The thin plastic body shell of a drone, about 0.2 kg, needs a fixing inside its right flank. Heights are from the top face of a frame plate, distances from the aircraft's centreline. The plate's straight edge is at 86 mm. An M3 screw comes up through the plate at 78 mm, 32 mm behind the centre. The shell's inner face curves past at about 96 mm out when 5 mm below the plate's top, 94 mm level with it and 90 mm when 9 mm above. The shell's painted outside must show no fastener. Jolts of 3 g put up to 6 N on the fixing, in salt spray. 40 a year.

With no fastener allowed through the shell, the post is bonded to the flank and screwed to the plate. One face must follow a double-curved wall, so I print it in PA12 and take that face from the shell's own surface, less 0.1 mm for adhesive.

The bonding pad is 22 mm long and 14 mm high. Even 6 N on its roughly 300 mm² is only 0.02 MPa, so the size is for peel and for easy placing. The pad is a few millimetres thick and starts 1 mm outside the plate's edge, so it can hang 5 mm below the plate's top.

From it a block 10 mm wide and 8 mm high runs inward over the plate, to 73 mm from the centreline. A 4 mm hole through the block takes a heat-set M3 insert from below, and the screw pulls the block flat on to the plate.

CAD program (build123d, mm):

```python
"""Right shell post, where it sits in the drone: x toward the nose, y to the left, z up. The plate's top face is at z = 180 (BACK_Z)."""

import functools
from build123d import *

ARM_Z = 163  # middle of the gap under the plate
PLATE_T, PLATE_GAP = 2, 30
ROOF_Z = ARM_Z + PLATE_GAP / 2
BACK_Z = ROOF_Z + PLATE_T
PLATE_Y = 86
SHELL_T = 1.2
SHELL_NET = [
    [(-165, 0, 119), (-166, 20, 119), (-162, 42, 120), (-153, 63, 120), (-140, 84, 120), (-126, 102, 118), (-116, 116, 113)],
    [(-157, 0, 152), (-157, 20, 152), (-153, 41, 153), (-145, 60, 157), (-132, 79, 158), (-117, 98, 153), (-104, 113, 117)],
    [(-149, 0, 184), (-148, 19, 183), (-143, 38, 183), (-134, 56, 187), (-121, 77, 191), (-105, 98, 188), (-92, 112, 120)],
    [(-145, 0, 237), (-141, 18, 238), (-133, 35, 230), (-120, 51, 206), (-106, 75, 198), (-93, 102, 191), (-80, 111, 120)],
    [(-114, 0, 243), (-112, 23, 241), (-108, 46, 235), (-96, 61, 213), (-83, 82, 196), (-76, 103, 187), (-66, 109, 118)],
    [(-63, 0, 259), (-62, 28, 256), (-62, 54, 242), (-56, 73, 215), (-50, 90, 194), (-46, 101, 172), (-42, 108, 119)],
    [(-15, 0, 276), (-15, 30, 270), (-14, 56, 250), (-12, 75, 218), (-10, 89, 193), (-8, 100, 168), (-5, 108, 120)],
    [(40, 0, 286), (39, 31, 279), (37, 56, 256), (35, 73, 224), (34, 87, 198), (34, 100, 174), (34, 109, 121)],
    [(87, 0, 266), (86, 29, 261), (81, 52, 243), (76, 67, 217), (74, 85, 201), (72, 104, 188), (68, 112, 121)],
    [(132, 0, 249), (129, 24, 245), (121, 43, 230), (109, 59, 211), (100, 79, 200), (93, 104, 194), (86, 114, 122)],
    [(169, 0, 234), (163, 20, 230), (152, 38, 217), (136, 53, 200), (122, 73, 193), (110, 98, 185), (98, 116, 120)],
    [(178, 0, 197), (173, 20, 194), (161, 40, 186), (148, 58, 171), (137, 78, 162), (122, 99, 152), (109, 117, 117)],
    [(187, 0, 120), (183, 22, 120), (172, 45, 120), (159, 66, 119), (146, 86, 119), (132, 104, 118), (121, 119, 112)],
]
POST_X = -32
POST_SCREW_Y = 78
POST_W = 10
POST_H = 8
POST_PAD = (22, 14)
UP = (Align.CENTER, Align.CENTER, Align.MIN)
CUT = Mode.SUBTRACT


def circles(places, d, plane=Plane.XY):
    with BuildSketch(plane) as sketch:
        with Locations(*places):
            Circle(d / 2)
    return sketch.sketch


def smoothed(points):
    """Points on the cubic B-spline that these control, four to a span."""
    p = [points[0] * 2 - points[1], *points, points[-1] * 2 - points[-2]]
    blends = [((1 - t) ** 3, 3 * t**3 - 6 * t**2 + 4, -3 * t**3 + 3 * t**2 + 3 * t + 1, t**3) for t in (0, 0.25, 0.5, 0.75)]
    return [(a * u + b * v + c * w + d * x) / 6 for a, b, c, d in zip(p, p[1:], p[2:], p[3:]) for u, v, w, x in blends] + [points[-1]]


@functools.cache
def skin():
    """The shell's outer surface before it is trimmed; its normal points outward."""
    rows = [smoothed([Vector(x, -y, z) for x, y, z in row[:0:-1]] + [Vector(p) for p in row]) for row in SHELL_NET]
    face = Face.make_surface_from_array_of_points([smoothed(list(column)) for column in zip(*rows)], tol=0.05, min_deg=3, max_deg=3)
    return face if face.normal_at(0.5, 0.5).Z > 0 else -face


def make_left_shell_post():
    """Bonded inside the flank, and screwed to the upper plate from below."""
    pad_w, pad_h = POST_PAD
    with BuildPart() as pad:
        with Locations((POST_X, PLATE_Y + 1, BACK_Z - 5)):
            Box(pad_w, 20, pad_h, align=(Align.CENTER, Align.MIN, Align.MIN))
        add(Solid.extrude(skin(), (0, -5, 0)), mode=Mode.INTERSECT)
    with BuildPart() as post:
        with Locations((POST_X, POST_SCREW_Y + 8, BACK_Z)):
            Box(POST_W, 26, POST_H, align=UP)
        add(pad.part)
        add(Solid.thicken(skin(), 15), mode=CUT)
        add(Solid.thicken(skin(), -SHELL_T - 0.1), mode=CUT)
        extrude(circles([(POST_X, POST_SCREW_Y)], 4, Plane.XY.offset(BACK_Z)), POST_H, mode=CUT)
    return post.part


with BuildPart() as post:
    add(mirror(make_left_shell_post(), Plane.XZ, mode=Mode.PRIVATE))

result = post.part
```
